Rain and grit must stay off the greased screw of a prosthetic ankle's actuator while it slides in and out at every step. Measured from the end face of the motor cover, which carries a neck 24 mm in diameter and 1 mm long, the screw has a groove 8 mm in diameter and 3 mm long whose near end is 17 away at rest, and moves between 1.5 and 24.9; the screw's thread beside it is 10 mm in diameter. In the shortest position the foot bracket, which stands on both sides of the screw's eye, comes within 5.8 of the cover's end face. The motor behind the cover is sealed. The screw doesn't turn, the seal should resist grease, both ends may be bonded, and 250 legs are built a year.

The distance changes by 23 mm on a rest length of 17, so a plain sleeve would tear or buckle. A moulded bellows in NBR, which stands grease, takes it up by folding.

Its wall is 1.4 thick along the radius. From the wide cuff, on the cover's 24 mm neck, it runs in and out between inner radii of 7.7 and about 11.5, then down to a small cuff in the screw's 8 mm groove. Laid straight, the folds measure 27 mm, and the longest position spans 24.9 − 1.2 = 23.7 along the axis and 12 − 5.2 = 6.8 along the radius, so it needs √(23.7² + 6.8²) = 24.7. At rest the inner folds are 2.7 clear of the thread.

The shortest position is the tight one: 4.5 mm remain from the cover's face to the far end of the groove, so the folds must lie over the small cuff. Pressed flat they are 4.4 thick, and 5.8 − 1 = 4.8 is left for them between the neck and the foot bracket. That has to be proved by cycling. The boot holds about 3 ml of air at rest, nearly all of which must leave as it folds; with both ends bonded and the motor sealed, a closed boot would swell instead of lying flat. So it breathes through a 1 mm hole in the last wall above the small cuff, which faces down, away from the rain. The boot is bonded on with the hole toward the toes, over the gap between the foot bracket's two sides, so that the bracket can't cover it. The hole also draws air back in at every step, and spray or grit from below can come with it, so the cycling must be done in wet and dust too, and the screw's grease must still be clean afterwards. The mould parts along the axis, with a mandrel for the inside, and the rubber is stretched off it; the hole is punched afterwards.

The part in build123d (millimetres):

```python
"""Lower boot, at rest, along -z from the actuator's upper pin: the motor cover's end face is at z = -54.5. SCREW_NECK, the screw's groove, is measured up from the lower pin."""

import math
from build123d import *

UPPER_PIN = (-22, 84)  # from the ankle pivot
LOWER_PIN = (-47, 4)  # from the ankle pivot
ACTUATOR_LONG = math.dist(UPPER_PIN, LOWER_PIN)
SCREW_D = 10
SCREW_NECK = (9.3, 12.3)
COVER_END, COVER_NECK, COVER_NECK_R = 54.5, 55.5, 12
BOOT_WALL, BOOT_FOLDS = 1.4, (7.7, 11.5, 7.7, 11.3)  # its wall along the radius; 27 long when drawn out and 4.4 when folded, where the stroke asks for 25 and leaves 4.8
BOOT_VENT = (1, 9)  # the hole that it breathes through: diameter, and distance from the axis toward the toes


def turned(points):
    """A half section in (r, z); a third number makes the step to that point an arc of that radius."""
    with BuildSketch(Plane.XZ) as section:
        with BuildLine():
            for a, b in zip(points, [*points[1:], points[0]]):
                RadiusArc(a[:2], b[:2], b[2]) if len(b) > 2 else Line(a[:2], b[:2])
        make_face()
    return section.sketch


def boot_line():
    """The inner face of the lower boot, in (r, z): its cuff on the cover, two folds, its cuff on the screw."""
    top, (low, high) = -COVER_NECK - 0.2, (s - ACTUATOR_LONG for s in SCREW_NECK)
    folds = [(r, top + k * (high - top) / (len(BOOT_FOLDS) + 1)) for k, r in enumerate(BOOT_FOLDS, 1)]
    return [(COVER_NECK_R, -COVER_END), (COVER_NECK_R, top), *folds, (SCREW_D / 2 + 0.2, high), (SCREW_D / 2 - 1, high), (SCREW_D / 2 - 1, low)]


line = boot_line()
cuff = line[-3][0] + BOOT_WALL
with BuildPart() as boot:
    revolve(turned(line + [(cuff, line[-1][1]), (cuff, line[-2][1] - 0.6), *((r + BOOT_WALL, z) for r, z in reversed(line[:-3]))]))
    with Locations((BOOT_VENT[1], 0, line[-4][1])):  # from inside the last fold, down through the last wall only
        Cylinder(BOOT_VENT[0] / 2, 4, align=(Align.CENTER, Align.CENTER, Align.MAX), mode=Mode.SUBTRACT)

result = boot.part
```
